Close the back of an ultrasonic sensor. Datum is the rear face of its circuit board, 43.4 x 24.4 x 1.6 mm, rearward positive.

The front shell is 47 x 28 outside, corners R3, and its rim ends 1.05 mm ahead of the datum. The board rests on two columns there, with pilots 7.3 mm deep for 2.2 x 9.5 tapping screws at (18.8, 9.3) and (-18.8, -9.3). An upright cable jack, 13.4 x 13 and 16 high, stands in the board's middle; its mouth must stay open to the rear. The board's chips sit on its rear face too.

Two 16 mm transducers sit on the board's front at x = ±13, with solder points behind them at y = ±5. If the robot hits a table leg, one of them may take 200 N, and the board alone would bend. The finished unit slides rearward through a 48.2 x 29.2 window. 400 a year.

The blow on a transducer decides the inside. Ribs 1.2 mm thick and 14 long run from the rear wall down to the board at both sides of each transducer, clear of the solder points: one at x = 7.6, one along the side wall, which overlaps the board by 0.9 mm. Together they offer (1.2 + 0.9) × 14 = 29 mm², so 200 N presses them with 7 MPa. PA12 bears that, and sintering builds such deep ribs without draft or a tool.

Two columns press on the board round its screws. The board's layout must keep the chips clear of ribs and columns. The heads sit on 1.5 mm of floor, so 9.5 − 1.5 − 1.6 = 6.4 mm of screw enters the front shell. The point takes 1.75 mm of that, so 4.65 mm of full thread holds, twice the screw's diameter. The cover's rim stays 0.5 mm off the shell's, so that the screws clamp the board.

Walls are 1.5 mm. The rear wall is flush with the jack and open round it by 0.3 mm.

CAD program (FreeCAD, mm):

```python
"""Sensor cover: z runs rearward from the front shell's face, and the board's rear face lies at z = 11.1 (SONAR_SPLIT)."""

import FreeCAD as App
import Part
from FreeCAD import Vector

TAP_HOLE = 2.6
TAP_BORE = 4.6
TAP_COLUMN = 7.2
RIM_GAP = 0.5
PCB_T = 1.6
JACK_W = 13.4
JACK_H = 13
UPRIGHT_JACK_L = 16
LIP_PLAY = 0.3
SONAR_W, SONAR_H, SONAR_R, SONAR_WALL = 47, 28, 3, 1.5
SONAR_BOARD_Z = 9.5
SONAR_SCREWS = [(18.8, 9.3), (-18.8, -9.3)]
BACKING_T, BACKING_L = 1.2, 14
SONAR_SPLIT = SONAR_BOARD_Z + PCB_T
SONAR_END = SONAR_SPLIT + UPRIGHT_JACK_L
SONAR_SCREW_Z = SONAR_SPLIT + 1.5
SONAR_COVER_RIM = SONAR_BOARD_Z + (PCB_T + RIM_GAP) / 2


def block(w, h, z0, z1, x=0, y=0):
    return Part.makeBox(w, h, z1 - z0, Vector(x - w / 2, y - h / 2, z0))


def rounded_block(w, h, r, z0, z1, x=0, y=0):
    b = block(w, h, z0, z1, x, y)
    upright = [e for e in b.Edges if e.BoundBox.XLength < 1e-3 and e.BoundBox.YLength < 1e-3]
    return b.makeFillet(r, upright)


rim = SONAR_COVER_RIM
inner_end = SONAR_END - SONAR_WALL

cover = rounded_block(SONAR_W, SONAR_H, SONAR_R, rim, SONAR_END)
cover = cover.makeChamfer(0.6, [e for e in cover.Edges if e.BoundBox.ZMin > SONAR_END - 1e-3])
cover = cover.cut(
    rounded_block(SONAR_W - 2 * SONAR_WALL, SONAR_H - 2 * SONAR_WALL, SONAR_R - SONAR_WALL, rim, inner_end)
)

supports = [rounded_block(TAP_COLUMN, TAP_COLUMN, 2.4, SONAR_SPLIT, inner_end, x, y) for x, y in SONAR_SCREWS]
# Ribs back the board at both sides of each transducer, and take a blow on it
for side in (-1, 1):
    x = side * (JACK_W + 2 * LIP_PLAY + BACKING_T) / 2
    supports.append(block(BACKING_T, BACKING_L, SONAR_SPLIT, inner_end, x))
    x = side * (SONAR_W - 2 * SONAR_WALL) / 2
    supports.append(block(2 * BACKING_T, BACKING_L, SONAR_SPLIT, inner_end, x))
cover = cover.multiFuse(supports).removeSplitter()

cover = cover.cut(block(JACK_W + 2 * LIP_PLAY, JACK_H + 2 * LIP_PLAY, inner_end, SONAR_END))
for x, y in SONAR_SCREWS:
    cover = cover.cut(Part.makeCylinder(TAP_BORE / 2, SONAR_END - SONAR_SCREW_Z, Vector(x, y, SONAR_SCREW_Z)))
    cover = cover.cut(Part.makeCylinder(TAP_HOLE / 2, SONAR_END - rim, Vector(x, y, rim)))

result = cover.removeSplitter()
Part.show(result)
```
